When the robot lifts, its shroud rises 60 mm and opens a gap to the deck. Close that gap so that no slot wider than 8 mm is left for fingers between the raised shroud and your part.

All positions are from the robot's centre and the floor. The shroud is a twelve-sided tub, open below, with corners at (±246, ±110), (±218, ±186) and (±72, ±328) mm. Lowered, it reaches from 166 to 229.3 mm; its walls lean in by 3° and are 2.3 mm thick. Four fixed posts, 12 mm thick and tapped M5, end at 221.5 mm, at (±222, ±70). The deck's opening lies 6 mm outside the shroud's lower edge all round; the deck is 177 mm high at the front, 186 mm at the rear and up to 215 mm over the wheels.

Through your part rise a ring of 450 mm diameter and an eight-sided plate with corners at (±205, ±130) and (±115, ±254). A motor rises with them, under your part's wall near (-187, -209); with the lift up its top is at 166 mm.

It carries nothing but a hand's touch. Indoors; 200 a year.

The guard is a second tub inside the shroud. I vacuum-form it in ABS, 2.3 mm thick after forming, and rout the opening; 200 a year suit one forming tool. Its walls lean by the same 3°, which also frees it from the tool, and stay 2.5 mm inside the lowered shroud.

It reaches from 170 to 223.8 mm. With the shroud up, the slot past its rounded 5 mm top edge is 7.5 mm. Between guard and deck 11 to 13 mm stay open, because the shroud comes down there. That leaves a hazard which the guard can't remove: a fingertip fits in, and the shroud's edge passes the deck's with only 6 mm between them, so it can crush or shear a finger. A narrower slot is no cure: with the deck only 2.5 mm from the shroud, 8 to 10 mm would still be open, and a fingertip still gets in. The choice is therefore the lead engineer's. I ask for a rule that the robot lowers its lift only in places fenced off from people; until that is settled, it must not lower its lift where anyone can reach it. With the shroud down, 3.2 mm remain above it, so the screws on the posts need very flat heads.

The opening clears the ring by 3 mm and the plate by at least 5 mm. What is left is a narrow flange with four 5.5 mm holes. At those holes only about 2 mm of ABS remains toward the ring. I accept that, because the posts carry the flange there.

CAD program (FreeCAD, mm):

```python
"""Inner guard. Stands inside the shroud, and closes the gap that the raised shroud leaves"""

import FreeCAD as App
import Part
from FreeCAD import Vector
from math import radians, sin, tan

CLEARANCE = 24
SHROUD_WALL = 2.3
SHROUD_CORNERS = [(246, 110), (218, 186), (72, 328)]
SHROUD_Z = 166
BASE_T = 8
FLOOR = CLEARANCE + BASE_T
POST = (222, 70)
POST_L = 189.5
GUARD_INSET = 4.8
GUARD_LEDGE = 18
GUARD_Z = 170
GUARD_PLAY = 3
GUARD_TOP = FLOOR + POST_L + SHROUD_WALL
ADAPTER_D = 450
CLEAR = {3: 3.4, 4: 4.5, 5: 5.5, 6: 6.6, 8: 9, 10: 11}


def corners(x, y):
    return [(sx * x, sy * y) for sx in (-1, 1) for sy in (-1, 1)]


def shifted(points, by):
    """An open chain of points, moved to its left by a wall's thickness, with mitred corners."""
    ways = [(Vector(*b) - Vector(*a)).normalize() for a, b in zip(points, points[1:])]
    lefts = [Vector(-w.y, w.x, 0) for w in ways]
    moved = [Vector(*p) + (a + b) * (by / (1 + a.dot(b))) for p, a, b in zip(points[1:-1], lefts, lefts[1:])]
    return [(p.x, p.y) for p in moved]


def rounded(points, radius):
    """A closed wire through the points, with rounded corners."""
    arcs = []
    for i, p in enumerate(points):
        u = (points[i - 1] - p).normalize()
        v = (points[(i + 1) % len(points)] - p).normalize()
        half_angle = u.getAngle(v) / 2
        reach = radius / tan(half_angle)
        middle = p + (u + v).normalize() * (radius / sin(half_angle) - radius)
        arcs.append((p + u * reach, middle, p + v * reach))
    edges = []
    for i, (start, middle, end) in enumerate(arcs):
        edges.append(Part.LineSegment(arcs[i - 1][2], start).toShape())
        edges.append(Part.Arc(start, middle, end).toShape())
    return Part.Wire(edges)


def facets(inset, z, radius):
    """The lift shroud's twelve-sided outline."""
    (x, y), (tip_x, tip_y) = SHROUD_CORNERS[0], SHROUD_CORNERS[-1]
    right = shifted([(x, -y), *SHROUD_CORNERS, (-tip_x, tip_y)], inset)
    half = right + [(-a, b) for a, b in reversed(right)]
    outline = half + [(-a, -b) for a, b in half]
    return rounded([Vector(a, b, z) for a, b in outline], radius)


def at_height(part, z):
    return [e for e in part.Edges if abs(e.CenterOfMass.z - z) < 0.01]


def tub(inset, bottom, top, depth=0):
    """A drafted twelve-sided tub, upside down."""
    outlines = [facets(inset + depth + (z - SHROUD_Z) * tan(radians(3)), z, 8 - depth) for z in (bottom, top - depth)]
    body = Part.makeLoft(outlines, True, True)
    return body.makeFillet(5 - depth, at_height(body, top - depth))


def guard_opening():
    x = POST[0] - 10
    opening = Part.Face(facets(GUARD_LEDGE, 0, 8)).extrude(Vector(0, 0, 300))
    opening = opening.common(Part.makeBox(2 * x, 700, 300, Vector(-x, -350, 0)))
    opening = opening.makeFillet(8, [e for e in opening.Edges if e.BoundBox.ZLength > 299 and abs(e.CenterOfMass.x) > x - 0.1])
    # The cylinder's seam is turned to +y, clear of the guard
    circle = Part.makeCylinder(ADAPTER_D / 2 + GUARD_PLAY, 300).rotated(Vector(0, 0, 0), Vector(0, 0, 1), 90)
    return opening.fuse(circle)


guard = tub(GUARD_INSET, GUARD_Z, GUARD_TOP)
guard = guard.cut(tub(GUARD_INSET, SHROUD_Z - 5, GUARD_TOP, SHROUD_WALL))
guard = guard.cut(guard_opening())
holes = [Part.makeCylinder(CLEAR[5] / 2, 10, Vector(x, y, GUARD_TOP - 10)) for x, y in corners(*POST)]
guard = guard.cut(holes)

result = guard
Part.show(result)
```
